- End stop for a robot's shoulder when the arm swings too far back. Needed: 120 a year.
- Datum: the shoulder axis; x forward, z up, y along the axis.
- It stands in a pocket of the turret with its floor at z = -87, from x = -75.1 to -54.9 and y = -19.2 to 19.2. The floor has an M4 thread at x = -65, y = 0.
- The arm's back lands from above. At first touch its surface lies 59.8 mm from the axis and slopes by 6°, higher toward the axis.
- 55 J to absorb in 5° of swing, with about 16 kN at the end. Metal must not meet before that.
- The landing surface is painted and as cast.
- Has to be replaceable from above with a hex key.

At the landing point the lever is about 72 mm, so 5° gives 6.2 mm of squeeze. To keep that below a third, the block has to be some 20 mm high, which is what lies between floor and arm. Polyurethane of 60 Shore D takes the energy in that volume.

The block is 17 x 32 mm in plan. That leaves 1.6 mm at the sides and 3.2 mm at the ends for the material to bulge into. Its top is cut at 6°, so the arm lands on the whole face and not on an edge.

One M4 screw holds it. The head sits 5 mm above the floor at the bottom of a 7.8 mm counterbore, with its top about 11 mm below the landing face. After the full squeeze the arm is still nearly 5 mm away from the steel. The block is milled; three cuts and a hole need no mould.

The model, in CadQuery:

```python
"""J2 back buffer. J2 is the shoulder axis, which lies at x = 15, z = 350 here."""

import math
import cadquery as cq

J2_X, J2_Z = 15, 350
CLEAR = 4.5  # M4
COUNTERBORE = 7.8

# A polyurethane block that is screwed into a seat in one link, and that the next link lands on. Places are in X and Z.
corner = (-41.5, 263)  # the block's lower one, on the joint's side
size = (-17, 22)  # from there, before the face is cut
angle, distance = -84, 59.8  # the way from the joint square to the face, and the distance
y0, y1 = -16, 16
bolt = (-50, 268)  # where its head bears
grip, sunk = 5, 17  # from there to the tapped face; depth of the counterbore


def face_z(x):
    """Height of the slanting face at this x."""
    a = math.radians(angle)
    return J2_Z + (distance - (x - J2_X) * math.cos(a)) / math.sin(a)


x0, x1 = sorted((corner[0], corner[0] + size[0]))
z0 = corner[1]

body = (
    cq.Workplane("XZ", origin=(0, y1, 0))
    .polyline([(x0, z0), (x1, z0), (x1, face_z(x1)), (x0, face_z(x0))])
    .close()
    .extrude(y1 - y0)
)

# Clearance hole, counterbored where the head is sunk
top = cq.Workplane("XY", origin=(bolt[0], (y0 + y1) / 2, bolt[1] + sunk + 0.5))
body = body.copyWorkplane(top).cboreHole(CLEAR, COUNTERBORE, sunk + 0.5, depth=sunk + 0.5 + grip + 1)

result = body
```
